Design the arm that turns a micro servo's rotation into a push on a link. It fits a 23-tooth brass spline (module 0.15, 3.75 mm over the tips and 3.3 mm at the roots, each tooth 0.02 mm thinner than standard) that rises 1.55 mm above the hub's underside, is held by an M1.6 screw with a 3.2 × 1.3 mm head, and carries an M1.4 ball stud 6.5 mm from the axis, whose foot sits 3.3 mm above that underside and whose ball centre is 2.55 mm higher. The ball takes 9 N sideways at stall, any play on the spline is lost accuracy that the servo cannot correct, the case's tower lies 0.5 mm below the hub, and 200,000 are wanted a year at the least mass.

Play on the spline is the thing to avoid. The socket is made 0.01 mm tight across each tooth and clear at tips and roots, so only the flanks grip. A cone at the mouth starts it on the shaft.

Acetal is light, springy enough for that fit, and moulds with the socket finished. The 5.4 mm hub leaves 0.8 mm round the teeth. Over the shaft's end a 0.65 mm web takes the screw's clamp, with the head sunk 1.1 mm.

The arm is 3 × 1.75 mm. At the hub's edge 9 N has a lever of 3.8 mm: 34 N mm, or 13 MPa in bending. The ball's height twists the arm as well, which adds some 14 MPa of shear. The eye is thicker, 2.8 mm, to give the M1.4 thread about nine turns, with 1.35 mm of plastic round it. All top faces are level, so the mould parts there.

The model, in build123d:

```python
"""Horn."""

import math
from build123d import *

DRAFT = 0.6  # degrees
LEAD_IN = 0.15
PRESSURE_ANGLE = 20
SPLINE = (0.15, 23, 0)
SHAFT_TOP_Z = 25.9
HORN_Z, HORN_H, HUB_D = 24.35, 3.3, 5.4
HORN_REACH, ARM_W, ARM_T = 6.5, 3, 1.75
ARM_BLEND_R, HORN_EDGE_R = 1, 0.15
EYE_D, EYE_H = 4.1, 2.8
HORN_RECESS_D, HORN_RECESS_H, HORN_HOLE_D = 3.4, 1.1, 1.8
SCAR_W, SCAR_H, SCAR_DEEP, SCAR_ANGLE = 0.9, 2, 0.08, -55
SPLINE_PLAY, HORN_TOOTH_H = 0.02, 0.2
HORN_PRESS = 0.01  # across each tooth, so that the horn cannot rock on the spline; a precision core holds the teeth within 0.02
STUD_D = 1.4
UP = (Align.CENTER, Align.CENTER, Align.MIN)


def tip_d(gear):
    module, teeth, shift = gear
    return module * (teeth + 2 + 2 * shift)


def root_d(gear):
    module, teeth, shift = gear
    return module * (teeth - 2.5 + 2 * shift)


def polar(radius, degrees):
    return radius * math.cos(math.radians(degrees)), radius * math.sin(math.radians(degrees))


def teeth_plan(gear, backlash=0, root=None, tip=None):
    """An involute spur gear's outline, with a tooth on +X."""
    module, teeth, shift = gear
    alpha = math.radians(PRESSURE_ANGLE)
    base_r, root_r, tip_r = module * teeth / 2 * math.cos(alpha), (root or root_d(gear)) / 2, (tip or tip_d(gear)) / 2
    on_pitch = (math.pi / 2 + 2 * shift * math.tan(alpha) - backlash / module) / teeth

    def half(radius):
        roll = math.acos(min(base_r / radius, 1))
        return math.degrees(on_pitch + math.tan(alpha) - alpha - math.tan(roll) + roll)

    radii, pitch = [root_r, (root_r + tip_r) / 2, tip_r], 360 / teeth
    with BuildSketch() as plan:
        with BuildLine():
            for k in range(teeth):
                middle = k * pitch
                rising = [polar(r, middle - half(r)) for r in radii]
                falling = [polar(r, middle + half(r)) for r in reversed(radii)]
                ThreePointArc(*rising)
                ThreePointArc(rising[-1], polar(tip_r, middle), falling[0])
                ThreePointArc(*falling)
                ThreePointArc(falling[-1], polar(root_r, middle + pitch / 2), polar(root_r, middle + pitch - half(root_r)))
        make_face()
    return plan.sketch


def drafted(plan, start, end, edge=0, mode=Mode.ADD):
    """Extrudes a plan from one level to another, up or down, narrowing by the mould's draft, and rounds the far end's edge."""
    parting = Plane((0, 0, start), z_dir=(0, 0, end - start))
    for face in plan.moved(Pos(0, 0, start)).faces():
        prism = Solid.extrude(face, (0, 0, end - start))
        prism = prism.draft(prism.faces().filter_by(Plane.XY, reverse=True), parting, DRAFT)
        add(prism.fillet(edge, rim(prism, end)) if edge else prism, mode=mode)


def rim(part, z):
    """The outer edges of the part's largest flat face at a level."""
    level = [f for f in part.faces().filter_by(Plane.XY) if abs(f.center().Z - z) < 1e-4]
    return max(level, key=lambda f: f.bounding_box().diagonal).outer_wire().edges()


def between(x0, x1, y0, y1):
    with BuildSketch() as plan:
        with Locations(((x0 + x1) / 2, (y0 + y1) / 2)):
            Rectangle(abs(x1 - x0), abs(y1 - y0))
    return plan.sketch


def disc(x, radius):
    with BuildSketch() as plan:
        with Locations((x, 0)):
            Circle(radius)
    return plan.sketch


hub, eye = disc(0, HUB_D / 2), disc(-HORN_REACH, EYE_D / 2)
with BuildSketch() as arm:
    add([hub, eye, between(-HORN_REACH, 0, -ARM_W / 2, ARM_W / 2)])
    fillet([v for v in arm.vertices() if abs(abs(v.Y) - ARM_W / 2) < 1e-4], ARM_BLEND_R)
with BuildPart() as horn:
    drafted(hub, HORN_H, 0, HORN_EDGE_R)
    drafted(eye, HORN_H, HORN_H - EYE_H, HORN_EDGE_R)
    drafted(arm.sketch, HORN_H, HORN_H - ARM_T)
    socket = teeth_plan(SPLINE, SPLINE_PLAY + HORN_PRESS, tip_d(SPLINE) - 2 * HORN_TOOTH_H, tip_d(SPLINE) + SPLINE_PLAY)
    extrude(socket, amount=SHAFT_TOP_Z - HORN_Z, mode=Mode.SUBTRACT)
    Cone(tip_d(SPLINE) / 2 + LEAD_IN, root_d(SPLINE) / 2, (tip_d(SPLINE) - root_d(SPLINE)) / 2 + LEAD_IN, align=UP, mode=Mode.SUBTRACT)
    with Locations((0, 0, HORN_H)):
        CounterBoreHole(HORN_HOLE_D / 2, HORN_RECESS_D / 2, HORN_RECESS_H)
    with Locations((-HORN_REACH, 0, HORN_H)):
        Hole(STUD_D / 2)
    with BuildSketch(Plane.YZ.rotated((0, 0, SCAR_ANGLE)).offset(HUB_D / 2 - SCAR_DEEP)):
        SlotOverall(2 * SCAR_H, SCAR_W, rotation=90)
    extrude(amount=2 * SCAR_DEEP, mode=Mode.SUBTRACT)

result = horn.part
```
